A patient's calf, up to 160 mm across, rests for hours in this support while a machine bends the knee. Two webbing straps, 30 mm wide and 1.2 mm thick, carry it and the 200 N of a 20 kg leg. They cross the machine 57.5 mm either side of the datum, which is the point midway between them on the centre plane. Each comes down from clamps whose inner faces are 243 mm apart, and must run under the support without wandering lengthwise. The knee's axis lies 155.5 mm from the datum, and the back of the knee must stay free as it bends. Skin touches the support, and it is washed and disinfected. It should lift off once the straps are out. Build rate: 2,500 a year.

The straps carry the load from below, so the support can be a thin trough that only spreads it. I mould it in ABS with a 3 mm wall. It washes well, and the trough opens upward, out of the mould.

The trough has a 118 mm radius, open enough for a 160 mm calf. It is 188 mm long and 212 mm wide, well inside the clamps. Its sides roll over into flanges with a 7 mm turned-down lip, which stiffens the edges and gives the skin a round one.

The straps pass through slots of 32 × 9 mm in the flanges, 93.5 mm from the centre. Underneath, ribs 3.5 mm high stand 17 mm from each strap's middle and keep it in place. They fade out toward the flanges.

The end toward the knee is cut back 18 mm in an arc, to free the back of the knee. A fourth rib would fall in that arc, so there are three. An arc 22 mm deep would lay bare the edge of the strap beside it, by 2.5 mm in the middle. This one covers the strap with 1.5 mm to spare.

A calf that lies for hours on square edges can get pressure sores, so the upper edges at both ends of the trough are rounded to a 2 mm radius.

CAD program (CadQuery, mm):

```python
"""Calf shell. x runs toward the knee, z up. The origin is the lowest point of the trough's inside, midway between the straps and 3 above them.
CALF_STRAPS are measured from the knee's axis."""

import math
import cadquery as cq

STRAP_W = 30
CALF_STRAPS = (-98, -213)
SHELL_T, SHELL_ROLL, SHELL_LIP, SHELL_RIB = 3, 5, 7, 3.5
END_ROUND = 2  # radius of the upper edges at both ends, where the calf lies on them
RADIUS, DEEP, HALF = 118, 42.5, 106
ENDS = (-98, 92)
SCALLOP = 18  # a deeper scallop would bare the strap's edge
SLOT = (89, 98)
SIDES = (-1, 1)


def sin(a):
    return math.sin(math.radians(a))


def cos(a):
    return math.cos(math.radians(a))


def bearing_of(p, q):
    return math.degrees(math.atan2(q[1] - p[1], q[0] - p[0]))


def carried(origin, angle, p):
    """The point p of a link whose origin and angle are given."""
    return origin[0] + p[0] * cos(angle) - p[1] * sin(angle), origin[1] + p[0] * sin(angle) + p[1] * cos(angle)


def wraps(rollers):
    """A band led round rollers (u, v, radius), anticlockwise where the radius is positive; the first and last are its ends.
    Gives each straight run as (start, end, direction)."""
    runs = []
    for p, q in zip(rollers, rollers[1:]):
        way = bearing_of(p, q) - math.degrees(math.asin((q[2] - p[2]) / math.dist(p[:2], q[:2])))
        runs.append((carried(p, way, (0, -p[2])), carried(q, way, (0, -q[2])), way))
    return runs


def band_side(rollers, off):
    """One side of a band: the start and end of each straight run, with the middle of each arc between them."""
    runs = wraps(rollers)
    points = []
    for k, (a, b, way) in enumerate(runs):
        if k:
            u, v, r = rollers[k]
            before = runs[k - 1][2]
            swept = math.copysign((way - before) * math.copysign(1, r) % 360, r)
            points.append(carried((u, v), before + swept / 2, (0, off - r)))
        points += [carried(a, way, (0, off)), carried(b, way, (0, off))]
    return points


def band(rollers, thickness, x, length):
    """A band of that thickness round the rollers, extruded from x."""
    there = band_side(rollers, thickness / 2)
    back = band_side(rollers, -thickness / 2)[::-1]
    section = cq.Workplane("YZ", origin=(x, 0, 0)).moveTo(*there[0])
    for side in (there, back):
        if side is back:
            section = section.lineTo(*side[0])
        section = section.lineTo(*side[1])
        for middle, start, end in zip(side[2::3], side[3::3], side[4::3]):
            section = section.threePointArc(middle, start).lineTo(*end)
    return section.close().extrude(length)


def shell_rollers():
    """The middle of a shell's wall (y, z): a round trough that rolls over into a flange and a lip on each side."""
    radius, top = RADIUS + SHELL_T / 2, DEEP - SHELL_T / 2
    y = math.sqrt((radius + SHELL_ROLL) ** 2 - (RADIUS - top + SHELL_ROLL) ** 2) + 0.1
    right = [(y, top - SHELL_ROLL, -SHELL_ROLL), (HALF - 5, top - 3, -3), (HALF - 0.8, top - SHELL_LIP - 2, 0)]
    return [*[(-u, v, r) for u, v, r in right[::-1]], (0, RADIUS, radius), *right]


def strap_slots():
    middle, (inner, outer) = sum(CALF_STRAPS) / len(CALF_STRAPS), SLOT
    return (
        cq.Workplane("XY")
        .pushPoints([(x - middle, s * (inner + outer) / 2) for x in CALF_STRAPS for s in SIDES])
        .rect(STRAP_W + 2, outer - inner)
        .extrude(DEEP + 1)
        .edges("|Z")
        .fillet(1)
    )


def shell_plan():
    """Seen from above; the end toward the knee is scalloped."""
    (far, near), edge = ENDS, HALF + 1
    return (
        cq.Workplane("XY", origin=(0, 0, -99))
        .moveTo(near, edge)
        .lineTo(far, edge)
        .lineTo(far, -edge)
        .lineTo(near, -edge)
        .threePointArc((near - SCALLOP, 0), (near, edge))
        .close()
        .extrude(2 * 99)
        .edges("|Z")
        .fillet(6)
    )


def strap_ribs():
    """Ribs under the trough keep each strap in its place, and fade out toward the flanges; none stands in the scallop."""
    middle, gap, r = sum(CALF_STRAPS) / len(CALF_STRAPS), STRAP_W / 2 + 2, 0.75 * RADIUS
    profile = (
        cq.Sketch()
        .polygon([(-1, r - 6), (-0.6, r), (0.6, r), (1, r - 6), (-1, r - 6)])
        .vertices(">Y")
        .fillet(0.4)
    )
    rim = (
        cq.Workplane("XZ", origin=(0, 0, r - SHELL_T - SHELL_RIB))
        .placeSketch(profile)
        .revolve(360, (0, 0, 0), (1, 0, 0))
    )
    rib = rim.cut(cq.Workplane("YZ", origin=(-2, 0, RADIUS)).circle(RADIUS + SHELL_T / 2).extrude(4))
    places, near = [x - middle + s * gap for x in CALF_STRAPS for s in SIDES], ENDS[1]
    return [rib.translate((x, 0, 0)) for x in places if abs(x - near) > SCALLOP]


piece = band(shell_rollers(), SHELL_T, -200, 400)
piece = piece.cut(
    cq.Workplane("XY")
    .pushPoints([(0, s * (HALF - 7 + 200) / 2) for s in SIDES])
    .rect(400, 200 - (HALF - 7))
    .extrude(DEEP - SHELL_LIP)
)
piece = piece.intersect(shell_plan())

origin = cq.Vertex.makeVertex(0, 0, 0)
trough = piece.faces().filter(lambda f: f.distance(origin) < 0.01)  # its inside, on which the origin lies
piece = trough.edges("not %LINE").fillet(END_ROUND)  # the rounding runs on over the flanges

piece = piece.cut(strap_slots())
for rib in strap_ribs():
    piece = piece.union(rib)

result = piece
```
